This member joins the seat-level frame of a motion simulator's cockpit to its upper frame, at the front left. Take the lower joint as datum, with x rearward, y to the right and z up: a 48 mm round tube runs from there along +y. The upper joint is at (−55, −343, 463), where two more 48 mm tubes meet, one running level along (0.87, −0.5, 0) and the other straight forward along −x. All are welded together. An actuator's peak thrust twists the upper frame, and up to 569 N m of that can reach this member as bending. Indoor use; 200 a year.

The member has to meet three tubes on their centrelines and carry 569 N m. I use the neighbours' 48 mm diameter, so every mitre closes on an equal outline and welds all round.

With a 2.5 mm wall the section modulus is 3,865 mm³, so the stress is 147 MPa. S355 leaves more than a factor of two for the welds.

The centreline is 579 mm long. The lower end has one mitre, halving the 126° between this tube and its neighbour. The upper end has two, one against each tube there, so it finishes as a wedge. The saw makes one cut at each end. The second upper mitre is milled, since it takes away only part of an end that is already cut.

The model, in OpenSCAD:

```openscad
// Left front stay, drawn along its own x from the lower joint. The points below are measured from the simulator's middle at floor level, with x rearward, y to the right and z up.

$fn = 96;

TUBE_D = 48;
TUBE_WALL = 2.5;
SILL_END = [420, 214, 555];
BRIDGE_END = [745, 90, 1018];
SOCKET_END = -795;
X = [1, 0, 0];

function unit(v) = v / norm(v);

// The point, or its mirror image across y = 0 for side -1, turned by angle about the vertical axis through the origin.
function around(angle, point, side = 1) =
    let (x = point[0], y = side * point[1])
    [x * cos(angle) - y * sin(angle), x * sin(angle) + y * cos(angle), point[2]];

function sill_end(node, side) = around(node, SILL_END, side);
function bridge_end(node, side) = around(node, BRIDGE_END, side);

// Everything on the side of the origin that normal points to, out to size.
module beyond(normal, size) {
    n = unit(normal);
    rotate([0, acos(n[2]), atan2(n[1], n[0])])
        translate([-size / 2, -size / 2, 0])
            cube(size);
}

// A round tube along its own x from a to b. It is mitred to the tubes that run from a to the points before, and from b to those after.
module member(a, b, before, after, up, d = TUBE_D) {
    along = unit(b - a);
    z_dir = unit(up - along * (up * along));
    y_dir = cross(z_dir, along);
    length = norm(b - a);
    axes = [along, y_dir, z_dir];

    difference() {
        translate([-2 * d, 0, 0])
            rotate([90, 0, 90])
                linear_extrude(length + 4 * d)
                    difference() {
                        circle(d = d);
                        circle(r = d / 2 - TUBE_WALL);
                    }
        for (p = before)
            beyond(axes * (unit(p - a) - along), 8 * d);
        for (p = after)
            translate([length, 0, 0])
                beyond(axes * (unit(p - b) + along), 8 * d);
    }
}

KNEE = bridge_end(-120, -1);
SOCKET_TIP = [SOCKET_END, KNEE[1], KNEE[2]];
KNEE_NORMAL = cross(sill_end(-120, -1) - KNEE, X);

member(sill_end(-120, -1), KNEE, [sill_end(120, 1)], [bridge_end(-120, 1), SOCKET_TIP], KNEE_NORMAL);
```
